- A streamlined cover for the antennas on top of an underwater vehicle's hull (radius 125 mm). It floods in the dive and must drain on recovery.
- Datum: x aft from the vehicle's nose plane, z up from the hull's axis.
- Under it: a GNSS antenna, Ø40, top at z = 206, x = 518; a pinger, Ø25, top at z = 200, x = 688.
- Two whip antennas at x = 596 and 646 are Ø12 up to z = 211, then Ø6 up to z = 271. At least the top 45 mm stands in the open.
- It is held by a base inside it: round nose of radius 41.75 centred at x = 511, then sides of radius 1,606.75, to x = 790. Three M3 threads a side, at x = 536, 643 and 750, z = 132.
- Steel bands on the hull leave x = 434 to 880 free.
- Speed 1.5 m/s; sea water and sun.
- 12 a year.

The GNSS antenna has to see the sky through this cover, so metal is out. PA12 lets radio through, and powder printing makes a closed, curved shell without a mould, which 12 a year would not repay. It is filled and painted.

The wall is 3 mm, enough to sink an M3 countersunk head. The inside follows the base with 0.25 mm to spare. Outside, a round nose 90 mm wide runs into two long arcs that close to 8 mm at the tail, x = 872. The roof is level at z = 221, which clears the GNSS antenna by about 12 mm and leaves 50 mm of each whip outside; behind x = 703 it curves down.

The foot stands 0.8 mm off the hull, and the whips pass through 8 mm holes. Water enters and leaves there, so no other drains are needed.

The shell is 406 mm long. Turned by 45°, it needs only about 303 mm of the printer's bed each way.

The part in CadQuery (millimetres):

```python
"""Fairing. Floods and drains through the gap at its foot and the antennas' holes."""

import math
import cadquery as cq

HULL_R = 125
WHIP_X = (596, 646)
SAIL_X = (466, 872)
SAIL_HALF, SAIL_SIDE_R = 45, 1610
SAIL_TOP, SAIL_KNEE_X, SAIL_KNEE_R, SAIL_TAIL_TOP = 221, 738, 200, 172
SAIL_WALL, SAIL_EDGE_R = 3, 3
SAIL_SCREW_X, SAIL_SCREW_Z = (536, 643, 750), 132
SAIL_FOOT_GAP, WHIP_HOLE_D = 0.8, 8
SAIL_ASLANT = 45  # the fairing is built from corner to corner of the printer's bed
CLEARANCE = {2: 2.4, 2.5: 2.9, 3: 3.4, 4: 4.5, 5: 5.5, 6: 6.6}

SAIL_WIDEST_X = SAIL_X[0] + SAIL_HALF


def sail_half_width(x, inset=0):
    """Half width of the fairing's side arc, or of a line that far inside it."""
    return math.sqrt((SAIL_SIDE_R - inset) ** 2 - (x - SAIL_WIDEST_X) ** 2) - SAIL_SIDE_R + SAIL_HALF


def sail_plan(inset, end):
    half, tail, side = SAIL_HALF - inset, sail_half_width(end, inset), SAIL_SIDE_R - inset
    return (
        cq.Workplane("XY")
        .moveTo(SAIL_X[0] + inset, 0)
        .radiusArc((SAIL_WIDEST_X, half), half)
        .radiusArc((end, tail), side)
        .lineTo(end, -tail)
        .radiusArc((SAIL_WIDEST_X, -half), side)
        .radiusArc((SAIL_X[0] + inset, 0), half)
        .close()
    )


def sail_elevation(inset):
    """Level top, a round knee and a slope down to the tail, as (x, z)."""
    slope = math.atan2(SAIL_TOP - SAIL_TAIL_TOP, SAIL_X[1] - SAIL_KNEE_X)
    run, radius = SAIL_KNEE_R * math.tan(slope / 2), SAIL_KNEE_R - inset
    x0, z0 = SAIL_KNEE_X - run, SAIL_TOP - SAIL_KNEE_R
    x1, z1 = x0 + radius * math.sin(slope), z0 + radius * math.cos(slope)
    front, back = SAIL_X[0] - 5, SAIL_X[1] + 5
    return (
        cq.Workplane("XZ")
        .moveTo(front, 0)
        .lineTo(front, z0 + radius)
        .lineTo(x0, z0 + radius)
        .radiusArc((x1, z1), radius)
        .lineTo(back, z1 - (back - x1) * math.tan(slope))
        .lineTo(back, 0)
        .close()
    )


def sail_screws(inset):
    """Place and outward way of each side screw, that far under the fairing's skin."""
    return [((x - inset * math.sin(lean), side * (sail_half_width(x) - inset * math.cos(lean)), SAIL_SCREW_Z), (math.sin(lean), side * math.cos(lean), 0))
            for side in (-1, 1) for x in SAIL_SCREW_X for lean in [math.asin((x - SAIL_WIDEST_X) / SAIL_SIDE_R)]]


room = (
    sail_plan(SAIL_WALL, SAIL_X[1] - 8)
    .extrude(SAIL_TOP)
    .intersect(sail_elevation(SAIL_WALL).extrude(SAIL_HALF + 5, both=True))
)
hull = cq.Workplane("YZ").circle(HULL_R + SAIL_FOOT_GAP).extrude(SAIL_X[1] + 5)
whip_holes = (
    cq.Workplane("XY", origin=(0, 0, SAIL_TOP))
    .pushPoints([(x, 0) for x in WHIP_X])
    .circle(WHIP_HOLE_D / 2)
    .extrude(-2 * SAIL_WALL)
)

sail = (
    sail_plan(0, SAIL_X[1])
    .extrude(SAIL_TOP + 5)
    .intersect(sail_elevation(0).extrude(SAIL_HALF + 5, both=True))
    .edges()
    .filter(lambda e: e.BoundingBox().zmin > HULL_R and e.BoundingBox().xlen > 1)
    .fillet(SAIL_EDGE_R)
    .cut(room)
    .cut(hull)
    .cut(whip_holes)
)

# The countersinks start above the face, where that is curved.
above = 0.5
sink_d = round(2.24 * 3 + 0.1 + 2 * above, 1)
for at, way in sail_screws(-above):
    sail = (
        sail.copyWorkplane(cq.Workplane(cq.Plane(origin=at, xDir=(0, 0, 1), normal=way)))
        .pushPoints([(0, 0)])
        .cskHole(CLEARANCE[3], sink_d, 90, depth=2 * SAIL_WALL)
    )

result = sail.rotate((0, 0, 0), (0, 0, 1), SAIL_ASLANT)
```
